A track spot hangs by a quarter turn, and this piece must block the way back until a fingertip pulls it down. Datums are the hanging axis and the top of the spot's box; the rail's underside is 0.3 mm higher, with a 14 mm slot and lips 1.6 mm thick. The box ends at 78 mm from the axis. Its end wall has a notch 13.7 mm wide, open at the top and with its sill 19.5 mm down. A lid with its underside 2.5 mm down overhangs from both sides, leaving 13.4 mm free. Two guides, 12 mm tall on the box's floor, form a channel 16.4 mm wide, from 73.4 mm out to the 2 mm end wall, and keep a slider's foot from tipping inwards; behind it they stand 10 mm apart. A spring, 5 mm across, stands at 70.5 mm on the floor, 28 mm down. It is 16 mm long and pushes up with 3.5 N, rising to 6.3 N over 4 mm. Aiming the lamp can press the piece sideways with 11 N. Indoors, 300,000 a year.

The user sees and handles this slider, so it is moulded in PC-ABS, which is tough and matches a white box.

Its tongue is 13 mm wide and rises 3.3 mm into the rail, well past the 1.6 mm lips. The 11 N press on an edge over 4 mm long. To free the spot it must drop those 3.3 mm. The pad's lower edge stands 4 mm above the notch's sill, so 0.7 mm is left over and the sill ends the stroke. The pull then is 3.5 + 3.3 x 0.7 = 5.8 N.

Shoulders 16 mm wide catch under the lid and stop the upward travel, so the latch is captive without a fastener. A hood on its back sits over the spring.

The face lies 0.2 mm inside the box's end. A dish 2.2 mm deep takes the fingertip, and a ledge that stands out 1 mm gives it something to pull on. The tongue is cored from behind to 1.6 mm walls.

The part in FreeCAD (millimetres):

```python
"""Latch."""

import math

import FreeCAD as App
import Part
from FreeCAD import Vector

WALL, DRAFT = 1.6, 0.5  # mouldings
BOX_END = 78
BOX_H = 30
BOX_WALL = 2
FLOOR = BOX_WALL - BOX_H
LID_T = 2.5
LATCH_W = 13
LATCH_PAD = -15.5
LATCH_X, LATCH_FLANGE, LATCH_TOP, LATCH_FOOT = 73.6, 16, 3.6, -23
DISH_H, DISH_DEPTH, LEDGE = 9.5, 2.2, 1  # for the fingertip
SPRING_X = 70.5
SPRING_D = 5
SPRING_L = 16

face, shelf = BOX_END - 0.2, FLOOR + SPRING_L


def section(x, outline):
    """Closed list of points of a (y, z) outline at x."""
    return [Vector(x, y, z) for y, z in outline + outline[:1]]


# its shoulders stop under the lid
flange = Part.makeBox(
    1.7, LATCH_FLANGE, -LID_T - LATCH_FOOT, Vector(LATCH_X, -LATCH_FLANGE / 2, LATCH_FOOT)
)

# thumb pad, and the tongue that stands in the slot
w, c = LATCH_W / 2, 0.4


def pad_outline(inset):
    """Section of the pad, with all its sides drawn in by inset."""
    side, bottom, top = w - inset, LATCH_PAD + inset, LATCH_TOP - inset
    corner = c - inset * (2 - math.sqrt(2))
    return [
        (-side, bottom),
        (side, bottom),
        (side, top - corner),
        (side - corner, top),
        (-side + corner, top),
        (-side, top - corner),
    ]


back = section(LATCH_X, pad_outline(0))
front = section(face, pad_outline((face - LATCH_X) * math.tan(math.radians(DRAFT))))
pad_faces = [Part.Face(Part.makePolygon(points)) for points in (back, front)]
for p1, p2, p3, p4 in zip(back, back[1:], front[1:], front):
    pad_faces.append(Part.Face(Part.makePolygon([p1, p2, p3, p4, p1])))
pad = Part.makeSolid(Part.makeShell(pad_faces))

pocket_h = LATCH_TOP - LATCH_PAD - DISH_H - 3 * WALL
pocket = Part.makeBox(
    face - LATCH_X - WALL,
    LATCH_W - 2 * WALL,
    pocket_h,
    Vector(LATCH_X, -(LATCH_W - 2 * WALL) / 2, LATCH_TOP - WALL - pocket_h),
)
pocket = pocket.makeFillet(
    0.8, [e for e in pocket.Edges if abs(e.tangentAt(e.FirstParameter).x) > 0.99]
)

# the fingertip lies in a dish and pulls on its ledge
ledge = Part.makeBox(
    LEDGE,
    LATCH_W - 2 * WALL,
    WALL - 0.1,
    Vector(face, -(LATCH_W - 2 * WALL) / 2, LATCH_PAD + 0.1),
)

# the dish is a cross of two drafted bars with a quarter cone in each corner
dish_z = LATCH_PAD + WALL + DISH_H / 2
dish_r = 1.5
dish_floor = face - DISH_DEPTH
floor_r = dish_r - DISH_DEPTH * math.tan(math.radians(3))
y0, z0 = (LATCH_W - 2.6) / 2 - dish_r, DISH_H / 2 - dish_r  # centre of a corner
upright = Part.Face(Part.makePolygon([
    Vector(face, -y0, dish_z - z0 - dish_r),
    Vector(face, -y0, dish_z + z0 + dish_r),
    Vector(dish_floor, -y0, dish_z + z0 + floor_r),
    Vector(dish_floor, -y0, dish_z - z0 - floor_r),
    Vector(face, -y0, dish_z - z0 - dish_r),
])).extrude(Vector(0, 2 * y0, 0))
across = Part.Face(Part.makePolygon([
    Vector(face, -y0 - dish_r, dish_z - z0),
    Vector(face, y0 + dish_r, dish_z - z0),
    Vector(dish_floor, y0 + floor_r, dish_z - z0),
    Vector(dish_floor, -y0 - floor_r, dish_z - z0),
    Vector(face, -y0 - dish_r, dish_z - z0),
])).extrude(Vector(0, 0, 2 * z0))
quarter = Part.Face(Part.makePolygon([
    Vector(face, y0, dish_z + z0),
    Vector(face, y0 + dish_r, dish_z + z0),
    Vector(dish_floor, y0 + floor_r, dish_z + z0),
    Vector(dish_floor, y0, dish_z + z0),
    Vector(face, y0, dish_z + z0),
])).revolve(Vector(face, y0, dish_z + z0), Vector(1, 0, 0), 90)
middle = Vector(face, 0, dish_z)
corners = [quarter, quarter.mirror(middle, Vector(0, 1, 0))]
corners += [s.mirror(middle, Vector(0, 0, 1)) for s in corners]
dish = upright.multiFuse([across] + corners).removeSplitter()


def hood_outline(inset):
    """Section of the hood, open at the bottom, with its walls drawn in by inset."""
    outer = (SPRING_D + 3.4) / 2 - inset
    inner = (SPRING_D + 0.6) / 2 + inset
    top, roof, bottom = shelf + WALL - inset, shelf + inset, shelf - 3 + inset
    return [
        (-outer, bottom),
        (-outer, top),
        (outer, top),
        (outer, bottom),
        (inner, bottom),
        (inner, roof),
        (-inner, roof),
        (-inner, bottom),
    ]


# hood over the spring
hood_l = LATCH_X - (SPRING_X - SPRING_D / 2)
hood_inset = hood_l * math.tan(math.radians(DRAFT))
hood = Part.makeLoft(
    [
        Part.makePolygon(section(LATCH_X, hood_outline(0))),
        Part.makePolygon(section(LATCH_X - hood_l, hood_outline(hood_inset))),
    ],
    True,
    True,
)

result = flange.fuse(pad).cut(pocket).fuse(ledge).cut(dish).fuse(hood).removeSplitter()
Part.show(result)
```
